1,500 a year of a hollow pivot for a robot's tilting head, on the side where its cables leave.

Datum: the floor of the head's register, a 30 mm bore 4 mm deep. A 28 x 1 mm O-ring lies on that floor. In the head are four M3 threads at 11.5 mm radius, at ±30° and ±150°. Going outward, a lip seal for a 30 mm shaft covers 6.5 to 10.5 mm, and a sealed ball bearing, 30 x 47 x 9, sits from 11 to 20 mm. A 0.5 mm shim on its inner ring sets the preload of the joint, so the pivot must come out by hand to change it.

A plastic cable holder is screwed to the outer end, 25 mm from the datum, by two M3 on a 25 mm circle at ±90°. Connectors that just pass an 11 mm hole must go through the middle. The joint swings ±122°; side load is about 0.6 kN.

The connectors set the bore. I make it 14 mm, which leaves 2.8 mm of steel to the four screw holes and 1.5 mm to the pockets of their heads. The pivot is turned from 42CrMo4, drilled and ground, with the track under the lip seal induction hardened against wear.

The bearing's seat is 29.99 mm, so the pivot slides out by hand. Outside it a flange 35 mm across, 4.5 mm thick, presses through the shim on the inner ring only. The four M3 heads sink 3 mm into this flange, so the cable holder lies flat on its face, and two M3 threads there hold it.

At the inner end the outside drops to 28.4 mm and squeezes the O-ring by 0.2 mm, or 20%. Without that ring, anything in the screw holes could pass behind the lip seal. A 20° cone with rounded edges leads into the ring without cutting it. About 1 mm of wall is left there beside the screw holes, enough for a light side load.

The part in FreeCAD (millimetres):

```python
"""Cable pivot. Levels count outward from the middle of the head: the datum, the floor of its register, is at z = 34."""

import math
import FreeCAD as App
import Part
from FreeCAD import Vector

EDGE = 0.5  # lead-in on turned edges and bores
SLIP = 0.02
SLIDE = 0.01
SHIM = 0.5
DRILL_POINT = 0.18  # height of a 140 degree point, in diameters
SCREWS = {2: (0.4, 3.8, 1.5, 2.4), 2.5: (0.45, 4.5, 2, 2.9), 3: (0.5, 5.5, 2.5, 3.4), 4: (0.7, 7, 3, 4.5), 5: (0.8, 8.5, 4, 5.5), 6: (1, 10, 5, 6.6), 8: (1.25, 13, 6, 9)}


def both(half):
    """A list of places (x, y, ...) and their mirror images across x, in order round the origin."""
    return half + [(x, -y, *rest) for x, y, *rest in half[::-1] if y]


def polar(radius, angle):
    return radius * math.cos(math.radians(angle)), radius * math.sin(math.radians(angle))


def circle_of(d, count, first=0):
    return [polar(d / 2, first + 360 * k / count) for k in range(count)]


CABLE_BEARING = (30, 47, 9)  # 71906, sealed and greased for life, as there is no oil on the cables' side
CUP_SEAT = 45
THREAD = {2.5: 6.5, 3: 7, 4: 9.5, 5: 10.5}  # tapped depths
STUB_FLOOR = 34
PIVOT_REBATE = (28.4, STUB_FLOOR + 1.4, 0)
RING_LEAD = (20, 0.6, 0.2)  # the pivot enters its O-ring by a cone with rounded edges: angle, length, radius
CUP_TOP = CUP_SEAT + CABLE_BEARING[2]
CABLE_STUB_SEAT = 56
CABLE_STUB_FACE = 59
CABLE_BORE = 14
CABLE_STUB = (STUB_FLOOR, PIVOT_REBATE, (30 - SLIP, CUP_SEAT, 0.3), (30 - SLIDE, CUP_TOP + SHIM), (35, CABLE_STUB_FACE))
CABLE_STUB_IN = (STUB_FLOOR, (CABLE_BORE, CABLE_STUB_FACE))
CABLE_STUB_SCREWS, HEAD_HOLE = both([polar(11.5, 30), polar(11.5, 150)]), 6  # counterbore for M3
DRUM_SCREWS = circle_of(25, 2, 90)


def polygon(corners):
    """A polygon through (u, v) or (u, v, corner radius)."""
    points = [Vector(u, 0, v) for u, v, *radius in corners]
    count = len(points)
    starts, ends, arcs = list(points), list(points), {}
    for k, (u, v, *radius) in enumerate(corners):
        if radius:
            p, r = points[k], radius[0]
            before = (points[k - 1] - p).normalize()
            after = (points[(k + 1) % count] - p).normalize()
            half = before.getAngle(after) / 2
            starts[k] = p + before * (r / math.tan(half))
            ends[k] = p + after * (r / math.tan(half))
            middle = p + (before + after).normalize() * (r / math.sin(half) - r)
            arcs[k] = Part.Arc(starts[k], middle, ends[k]).toShape()
    edges = []
    for k in range(count):
        if k in arcs:
            edges.append(arcs[k])
        edges.append(Part.LineSegment(ends[k], starts[(k + 1) % count]).toShape())
    return Part.Face(Part.Wire(edges))


def contour(steps, way=1):
    """Points (radius, level) along a stepped shaft (way 1) or bore (way -1), with a lead-in on each standing edge."""
    level, *steps = steps
    radii = [None] + [step[0] / 2 for step in steps] + [None]
    points = []
    for k, (d, end, *own) in enumerate(steps):
        rises = [1 if other is None else way * (d / 2 - other) for other in (radii[k], radii[k + 2])]
        low, high = [min(*own, EDGE, rise / 2, (end - level) / 2) if rise > 0.2 else 0 for rise in rises]
        points += [(d / 2 - way * low, level), (d / 2, level + low), (d / 2, end - high), (d / 2 - way * high, end)]
        level = end
    return [p for p, q in zip(points, points[1:] + [(0, math.inf)]) if math.dist(p, q) > 1e-6]


def turned(skin, inside):
    return polygon(skin + contour(inside, -1)[::-1]).revolve(Vector(0, 0, 0), Vector(0, 0, 1), 360)


def stepped_hole(wall, point=0.0):
    """A hole down from the origin, by the points (radius, level) of its wall."""
    return polygon([(0, 0), *wall, (0, wall[-1][1] - point)]).revolve(Vector(0, 0, 0), Vector(0, 0, 1), 360)


def drill_depth(d, depth):
    return depth + 2.5 * SCREWS[d][0]


def tapped(d):
    """A blind thread with its core hole."""
    depth, core = THREAD[d], (d - SCREWS[d][0]) / 2
    return stepped_hole([(d / 2, 0), (d / 2, -depth), (core, -depth), (core, -drill_depth(d, depth))], 2 * core * DRILL_POINT)


def clearance(d, x, y):
    return Part.makeCylinder(SCREWS[d][3] / 2, CABLE_STUB_FACE - STUB_FLOOR + 2, Vector(x, y, STUB_FLOOR - 1))


def pivot_skin(steps):
    """The contour of a pivot, with the lead-in for its O-ring."""
    angle, length, edge = RING_LEAD
    (r, end), *rest = contour(steps)
    return [(r - length * math.tan(math.radians(angle)), end, edge), (r, end + length, edge), *rest]


stub = turned(pivot_skin(CABLE_STUB), CABLE_STUB_IN)
for x, y in CABLE_STUB_SCREWS:
    stub = stub.cut(clearance(3, x, y))
    stub = stub.cut(Part.makeCylinder(HEAD_HOLE / 2, 5, Vector(x, y, CABLE_STUB_SEAT)))
for x, y in DRUM_SCREWS:
    stub = stub.cut(tapped(3).translated(Vector(x, y, CABLE_STUB_FACE)))

result = stub
Part.show(result)
```
